A 220 g battery is strapped onto the flat metal roof of a small quadcopter and must not slide in rolls and crashes. Design the layer between them. It stays on the roof when the pack is changed.

Datum: the centreline, and y = 0 midway between the rotors. The roof is 25 mm wide from y = -23.5 to 25.5 and wider behind that, up to a plug opening at y = 41.5. Two screw heads, 3.5 mm across and 1.3 mm high, stand on it at (±8.7, 8) and must not touch the pack.

Keep these roof slots open, all with corners rounded to 0.8 mm: x ±1.5, y -15.3 to 8.7; and on each side the four-cornered ones (4.5, -8) (7.5, -8) (7.5, 1.5) (4.5, 1.5); (3.5, 15.6) (8, 19) (8, 23) (3.5, 19.6); (2.2, 24.7) (6, 26.5) (6, 34.5) (2.2, 32.7).

We need 2,000 a year.

The pack has to be held by friction, so the pad is silicone, which grips the pack's wrap under the straps' pressure. It is flat, so one die cuts the outline and all the openings from sheet, and an adhesive back keeps it on the roof.

At 2 mm thick it lifts the pack 0.7 mm clear of the 1.3 mm screw heads. A notch 5 mm wide from each side leaves room round those heads, so the screws can be undone with the pad in place.

It is 24.6 mm wide, 0.2 mm inside the roof's edge on each side, so the straps don't catch and peel it. It runs from y = -23 to 38.5, which gives 61.5 mm of grip and stops 3 mm short of the plug. The four outer corners are rounded to 1.5 mm, since sharp ones lift first. So are the four where the notches meet the pad's sides, which a plain cut would leave sharp. The seven slots repeat those of the roof.

The part in build123d (millimetres):

```python
"""Battery pad."""

from build123d import *

PAD_T = 2
TOP_CORNER_R = 0.8
CENTRE_SLOT = [(-1.5, -15.3), (1.5, -15.3), (1.5, 8.7), (-1.5, 8.7)]
SIDE_SLOTS = [[(4.5, -8), (7.5, -8), (7.5, 1.5), (4.5, 1.5)], [(3.5, 15.6), (8, 19), (8, 23), (3.5, 19.6)], [(2.2, 24.7), (6, 26.5), (6, 34.5), (2.2, 32.7)]]
PAD_W, PAD_FRONT, PAD_REAR, PAD_NOTCH, PAD_CORNER_R = 24.6, -23, 38.5, 5, 1.5
MID_POST = (8.7, 8)
PAD_NOTCH_AT = (MID_POST[0], MID_POST[1] - 0.4)
SIDES = (1, -1)


def both(half):
    """A symmetric outline from its +x half."""
    return [*half, *[(-x, y) for x, y in reversed(half)]]


def pair(point):
    return [(side * point[0], point[1]) for side in SIDES]


def outline(points, radius=0):
    """A flat shape through the points, with its corners rounded."""
    area = sum(a[0] * b[1] - b[0] * a[1] for a, b in zip(points, [*points[1:], points[0]]))
    with BuildSketch(mode=Mode.PRIVATE) as shape:
        Polygon(*(points if area > 0 else points[::-1]), align=None)
        if radius:
            fillet(shape.vertices(), radius)
    return shape.sketch


def twins(points, radius):
    return [outline(points, radius), outline([(-x, y) for x, y in points], radius)]


def top_slots():
    return [outline(CENTRE_SLOT, TOP_CORNER_R), *[slot for points in SIDE_SLOTS for slot in twins(points, TOP_CORNER_R)]]


with BuildPart() as pad:
    with BuildSketch() as sheet:
        add(outline(both([(PAD_W / 2, PAD_FRONT), (PAD_W / 2, PAD_REAR)])))
        with Locations(*pair((PAD_NOTCH_AT[0] + 3, PAD_NOTCH_AT[1]))):
            SlotCenterToCenter(6, PAD_NOTCH, mode=Mode.SUBTRACT)
        fillet([v for v in sheet.vertices() if abs(v.X) > PAD_W / 2 - 0.1], PAD_CORNER_R)  # the outer corners and the notches' mouths
        add(top_slots(), mode=Mode.SUBTRACT)
    extrude(amount=PAD_T)

result = pad.part
```
